- Takes the drive from a pool robot's cross shaft to the idler of the left track, and carries that end of the shaft in its frame.
- Datum: the inner face of the gear teeth; outward is positive (mm).
- Shaft: stainless hexagon, 8 across flats, 70 rpm, both directions. A retaining clip sits at 8.1.
- Idler: 42 teeth, module 2, 20° pressure angle, 8 wide from 0 to 8, centre distance 59.
- Frame: bearing bore from -0.1 to -11.6, tapering from 14.25 to 14.05. Its face lies at -0.1.
- The next gear's hub on the shaft ends at -15.4.
- Load: 3.1 N m when the track jams.
- Runs in chlorinated water without grease.
- 40,000 a year.

A centre distance of 59 mm at module 2 leaves 59 - 42 = 17 mm for the pitch radius, so 17 teeth. The jam load is 3.1 / 0.017 = 182 N on a tooth, or 182 / (8 x 2 x 0.30) = 38 MPa at its root. Acetal bears that for a short time and runs in water without grease. Teeth are thinned so that the pair has 0.3 mm of backlash.

Gear and journal are one moulding, so no separate bush or key is needed. The sleeve starts at 14 mm and tapers by 0.5° a side like the frame's bore, which keeps the play at 0.25 mm along its length. It ends at -15.1, 0.3 mm short of the next hub.

The hexagon bore is 8.1 mm across flats at the outer face and opens inward for draft. From the outer face the gear is cored down to a 3 mm web, so that rim and hub cool evenly and the teeth stay true.

The model, in CadQuery:

```python
"""Left pinion."""

import math
import cadquery as cq

MODULE, GEAR_W, BACKLASH = 2, 8, 0.3
PINION_TEETH = 17
OUTER_GEAR_X = 105
INNER_HUB_X = 89.6
SLEEVE_D = 14
SHAFT_AF = 8


def tan(degrees):
    return math.tan(math.radians(degrees))


def polar(radius, degrees):
    return radius * math.cos(math.radians(degrees)), radius * math.sin(math.radians(degrees))


def turned(points):
    """A section (radius, height) revolved about z."""
    return cq.Workplane("XZ").polyline(points).close().revolve(360, (0, 0, 0), (0, 1, 0))


def root_radius(teeth):
    return MODULE * (teeth / 2 - 1.25)


def gear(teeth):
    """An involute spur gear of 20 degrees from z = 0 to GEAR_W, with a tooth on +x."""
    pitch, root = MODULE * teeth / 2, root_radius(teeth)
    base, tip = pitch * math.cos(math.radians(20)), pitch + MODULE

    def involute(r):
        return math.sqrt(max(r * r / base**2 - 1, 0)) - math.acos(min(base / r, 1))

    def at(r, side, tooth):
        half = math.degrees((math.pi * MODULE - BACKLASH) / (4 * pitch) + involute(pitch) - involute(r))
        return polar(r, 360 * tooth / teeth + side * half)

    foot = max(base, root)
    middle = (foot + tip) / 2
    profile = cq.Workplane("XY").moveTo(*at(root, -1, 0))
    for k in range(teeth):
        if k:
            profile = profile.lineTo(*at(root, -1, k))
        profile = (
            profile.lineTo(*at(foot, -1, k))
            .threePointArc(at(middle, -1, k), at(tip, -1, k))
            .lineTo(*at(tip, 1, k))
            .threePointArc(at(middle, 1, k), at(foot, 1, k))
            .lineTo(*at(root, 1, k))
        )
    return profile.close().extrude(GEAR_W)


def relief(hub_r, teeth, face, web):
    """Cores a gear out between its hub and its rim, from one face down to the web."""
    rim = root_radius(teeth) - 2.8
    return turned([(hub_r, face), (rim, face), (rim - 0.1, web), (hub_r + 0.1, web)])


inner = INNER_HUB_X + 0.3 - OUTER_GEAR_X
sleeve_r = SLEEVE_D / 2
sleeve = turned([(0, 0), (sleeve_r, 0), (sleeve_r + inner * tan(0.5), inner), (0, inner)])

bore_af = SHAFT_AF + 0.1
bore_length = GEAR_W - inner
bore = (
    cq.Workplane("XY", origin=(0, 0, inner))
    .polygon(6, 2 * (bore_af + 2 * bore_length * tan(0.5)) / math.sqrt(3))
    .workplane(offset=bore_length)
    .polygon(6, 2 * bore_af / math.sqrt(3))
    .loft(ruled=True)
)

pinion = (
    gear(PINION_TEETH)
    .cut(relief(7.2, PINION_TEETH, GEAR_W, 3))
    .union(sleeve)
    .faces("<Z")
    .edges()
    .chamfer(0.5)
    .cut(bore)
)

result = pinion
```
